- Keeps spray out of the joint between a turn signal's lens and its housing.
- Datum: the housing's seat, a flat ring 70 mm inside, in a recess 76 mm across.
- Lens: a round edge, 72.6 to 75.6 mm across, comes down to 2.1 mm above the seat. Beside the lower post two drain notches, 4 mm wide, cut through this edge and reach 1.5 mm above the housing's rim, which is 3.7 mm above the seat. They must stay open.
- Two posts, 5.5 mm thick, rise 32 mm each side of the centre from pads 7 mm wide, which join the seat at its own level. They stop the lens's two pillars, 6.5 mm across, 2.1 mm above the seat, and the screws pass through them. The joint should be sealed round them too.
- Two light screws pull the lens down, so the part must yield easily. Wanted squeeze: 20 to 30%.
- The owner lifts the lens to change bulbs; the part must stay in one piece and be reusable.
- Rain, road spray, heat from a 23 W bulb.
- 100,000 a year.

Light screws and a thin plastic edge call for something much softer than solid rubber. I choose closed-cell EPDM sponge, 3 mm thick: it takes up little water, and in a 2.1 mm gap it is squeezed 30%. That is the top of the range, so thicker sheet is ruled out.

The ring is 75.8 mm outside, which drops into the recess with 0.1 mm all round, and 69.6 mm inside. Its 3.1 mm width covers the lens's edge on both sides. At the drain notches nothing presses on it; there it stands 3 mm high, below the housing's rim, and leaves them open.

At each post the ring grows an eye with a 5.6 mm hole and the same 3.1 mm web. The eyes help to seal the posts and also hold the ring in place while the lens is off. Pillar and pad squeeze only the 0.45 mm of each eye next to its hole, and less on one side if the lens sits off centre. So narrow a strip of sponge can't be relied on, and the hard contact between pillar and post isn't watertight, so the need for a seal round the posts is not met. For that, the lens's pillars and the housing's pads must both be 9 mm across; they then squeeze (9 - 5.6) / 2 = 1.7 mm of each eye, and the ring can stay as it is. The eyes' inner corners are rounded 1.5 mm, so that the sponge doesn't start to tear there.

Being flat and of one thickness, it is cut from sheet with a steel-rule die.

The model, in CadQuery:

```python
"""Lens gasket."""

import math

import cadquery as cq

SCREW_Y = 32
LAND_D = 5.4
GASKET_R, GASKET_T, GASKET_WEB, GASKET_HOLE = 37.9, 3, 3.1, LAND_D + 0.2  # sponge, drawn free; its seat squeezes it by 30%

window_r = GASKET_R - GASKET_WEB
land_r = GASKET_HOLE / 2 + GASKET_WEB

# corners where the window's rim meets the lands round the screws
corner_y = (window_r**2 + SCREW_Y**2 - land_r**2) / (2 * SCREW_Y)
corner_x = math.sqrt(window_r**2 - corner_y**2)

window = (
    cq.Workplane("XY")
    .moveTo(corner_x, corner_y)
    .threePointArc((window_r, 0), (corner_x, -corner_y))
    .threePointArc((0, land_r - SCREW_Y), (-corner_x, -corner_y))
    .threePointArc((-window_r, 0), (-corner_x, corner_y))
    .threePointArc((0, SCREW_Y - land_r), (corner_x, corner_y))
    .close()
    .extrude(GASKET_T)
    .edges("|Z")
    .fillet(1.5)
)

gasket = (
    cq.Workplane("XY")
    .circle(GASKET_R)
    .pushPoints([(0, SCREW_Y), (0, -SCREW_Y)])
    .circle(GASKET_HOLE / 2)
    .extrude(GASKET_T)
    .cut(window)
)

result = gasket
```
